A transformer's neutral bus needs an upright terminal for the link to its bushing, one to a unit and 120 a year, carrying 577 A continuously and 40 kA for 2 s in hot oil. From the bus's lower edge and the terminal's middle line, it joins an aluminium packing 80 mm high that reaches 30 mm to each side of that line, is gripped between heights of 142 and 182 mm in a wooden rail's notch, 106 mm wide and 12 mm deep, and ends 272 mm up. The link needs a flat end 100 mm wide with four 13.5 mm holes, 50 mm apart across and 20 and 60 mm from the end; a clamping screw in front, 27 mm to the left and 124 mm high, must stay within reach of a spanner from behind, with at least 15 mm free beside its axis.

The link and the rail want the full 100 mm width, while the screw wants the lower left side free. So the terminal is a flat plate with a narrower neck, cut in one piece from 12 mm aluminium 1350, which welds to the packing and fills the depth of the notch.

The neck is 60 mm wide, from 10 mm left to 50 mm right of the middle line, and laps the packing over 40 mm of its width. Its left edge passes the screw's axis at 17 mm. It widens at 137 mm, which is 13 mm above the screw and 5 mm below the rail, so the rail grips the full width. A 12 mm radius eases the inner corner.

The neck carries 577 / 720 = 0.8 A/mm². A fault puts 40,000 / 720 = 56 A/mm² through it and warms it by about 100 K in 2 s, from 100 °C in the hottest oil to about 200 °C. That is the usual short-time limit for aluminium, so the neck has no margin for a larger or longer fault.

The four holes are drilled to the link's pattern, and that end is tinned after welding for a sound bolted contact.

The model, in FreeCAD:

```python
"""Neutral terminal."""

import math

import FreeCAD as App
import Part
from FreeCAD import Vector

BAR_W, BAR_T = 100, 12
BAR_TOP = 1570
BAR_HOLE, BAR_END, BAR_ACROSS = 13.5, (20, 60), 50  # bar end 100
BUS_Z = 1298
NECK_W = 60
NECK_TOP = 1435
NECK_CORNER = 12


def bar_end_holes(top):
    """Bar end 100: four holes for the link to the bushing."""
    return [(s * BAR_ACROSS / 2, top - down) for s in (-1, 1) for down in BAR_END]


height = BAR_TOP - BUS_Z
corner = Vector(BAR_W / 2 - NECK_W, NECK_TOP - BUS_Z, 0)
arc_start = corner - Vector(NECK_CORNER, 0, 0)
arc_end = corner - Vector(0, NECK_CORNER, 0)
arc_offset = NECK_CORNER * (1 - math.sqrt(0.5))
arc_mid = corner - Vector(arc_offset, arc_offset, 0)

outline = Part.makePolygon([
    arc_end,
    Vector(corner.x, 0, 0),
    Vector(BAR_W / 2, 0, 0),
    Vector(BAR_W / 2, height, 0),
    Vector(-BAR_W / 2, height, 0),
    Vector(-BAR_W / 2, corner.y, 0),
    arc_start,
])
neck_arc = Part.Arc(arc_start, arc_mid, arc_end).toShape()
profile = Part.Face(Part.Wire(outline.Edges + [neck_arc]))
bar = profile.extrude(Vector(0, 0, BAR_T))

holes = [
    Part.makeCylinder(BAR_HOLE / 2, BAR_T + 2, Vector(x, y, -1))
    for x, y in bar_end_holes(height)
]

result = bar.cut(Part.makeCompound(holes))
Part.show(result)
```
